Design the main roof sheet of an outdoor generator housing, 600 a year, for coastal sites. Measure x from the inlet face, y from the centreline and z from the pad.

The side walls stand at y = ±500 and end at z = 1,405, with a 13 mm sponge seal on top of each. A formed end cap is welded on at x = 169, and an outlet grille starts at x = 2,376; both will follow your section. Four cross bows at x = 290, 961, 1,632 and 2,060 carry the sheet and will be cut to it.

A bulkhead seal touches the underside from x = 2,355 to 2,366. Beyond it lies a drained box. The radiator cap, 62 mm across, sits at x = 2,315, y = 190, with its top at z = 1,312. It must be reached from above with the roof on. A rubber plug, made for a 125 mm hole in 2 mm sheet and 145 mm across its rim, closes the opening. Rain must run off. Nobody stands on the roof. Keep below z = 1,500.

Salt air and a welded end cap point to 2 mm aluminium 5052, laser cut, folded and powder coated.

The crown has its ridge along the centreline, at z = 1,483, and falls at about 2° to z = 1,473 at 270 mm either side. From there the sheet falls at about 11° to the shoulders, then turns down at about 51° into lips that reach past the walls. Water drips outside the seals. Five straight bends with a 20 mm inside radius make the whole section.

Four bends would do for a level crown, but rain would stand on it over a width of 540 mm. The fifth, along the centreline, lifts the crown there by 10 mm, so that the water runs off to both sides. I ask the bulkhead's designer to raise its top edge to suit, by 10 mm at the centreline and falling to nothing at 270 mm either side, or its seal opens at the centreline.

The sheet runs from x = 169 to 2,375, 10 mm past the bulkhead's face, so a leak at the open end falls into the drained box.

A 125 mm hole gives access to the radiator cap. Centred on the cap, it would break through the end of the sheet. I move it 28 mm toward the inlet. Its edge then misses the bulkhead seal by 5.5 mm, and the cap still lies wholly within the opening.

The model, in FreeCAD:

```python
"""Roof panel."""

import math
import FreeCAD as App
import Part
from FreeCAD import Vector

SKIN = 2
SIDE_Y = 500
EAVE_Z = 1408
SHOULDER_Z = 1433
ROOF_LEAN = 20
ROOF_R = 20
CROWN_Z, CROWN_Y = 1473, 270
RIDGE_Z = 1483  # on the centreline, so that rain runs off the crown
LIP_SLOPE = math.atan2(SHOULDER_Z - EAVE_Z, ROOF_LEAN)
ROOF_SLOPE = math.atan2(CROWN_Z - SHOULDER_Z, SIDE_Y + SKIN - ROOF_LEAN - CROWN_Y)
CROWN_SLOPE = math.atan2(RIDGE_Z - CROWN_Z, CROWN_Y)
ROOF_END = 2375
POST_X, POST_W = 961, 104
GAP = 4  # beside a door
DOOR_W = 732
INLET_X = POST_X - POST_W / 2 - DOOR_W - 2 * GAP
FILLER, HATCH_X, HATCH_D = (2315, 190, 1290), 2287, 125


def outline(points, radius):
    """Edges along the points, with the corners between them rounded."""
    edges, start = [], points[0]
    for before, at, after in zip(points, points[1:], points[2:]):
        back, on = (before - at).normalize(), (after - at).normalize()
        half = back.getAngle(on) / 2
        first = at + back * (radius / math.tan(half))
        middle = at + (back + on).normalize() * (radius / math.sin(half) - radius)
        last = at + on * (radius / math.tan(half))
        edges.append(Part.LineSegment(start, first).toShape())
        edges.append(Part.Arc(first, middle, last).toShape())
        start = last
    edges.append(Part.LineSegment(start, points[-1]).toShape())
    return edges


HALF = SKIN / 2


def roof_line(depth):
    """Eave, shoulder, crown's edge and ridge of the roof, so deep under its outside, from side to side."""
    rim = SIDE_Y + SKIN
    # the sheet's edge is square to the lip, its middle at EAVE_Z
    line = [(rim - HALF / math.sin(LIP_SLOPE) + (HALF - depth) * math.sin(LIP_SLOPE),
             EAVE_Z + (HALF - depth) * math.cos(LIP_SLOPE))]
    for y, z, below, above in ((rim - ROOF_LEAN, SHOULDER_Z, LIP_SLOPE, ROOF_SLOPE), (CROWN_Y, CROWN_Z, ROOF_SLOPE, CROWN_SLOPE),
                               (0, RIDGE_Z, CROWN_SLOPE, -CROWN_SLOPE)):
        reach, lean = depth / math.cos((below - above) / 2), (below + above) / 2
        line.append((y - reach * math.sin(lean), z - reach * math.cos(lean)))
    return [Vector(INLET_X, y, z) for y, z in line + [(-y, z) for y, z in line[-2::-1]]]  # the ridge only once


outside = roof_line(0)
inside = roof_line(SKIN)[::-1]
edges = outline(outside, ROOF_R + SKIN)
edges.append(Part.LineSegment(outside[-1], inside[0]).toShape())
edges += outline(inside, ROOF_R)
edges.append(Part.LineSegment(inside[-1], outside[0]).toShape())
sheet = Part.Face(Part.Wire(edges)).extrude(Vector(ROOF_END - INLET_X, 0, 0))

# the hatch is square to the crown's slope
way = Vector(0, math.sin(CROWN_SLOPE), math.cos(CROWN_SLOPE))
middle = Vector(HATCH_X, FILLER[1], CROWN_Z + (CROWN_Y - FILLER[1]) * math.tan(CROWN_SLOPE))
hatch = Part.makeCylinder(HATCH_D / 2, 3 * SKIN, middle - way * (2 * SKIN), way)

result = sheet.cut(hatch)
Part.show(result)
```
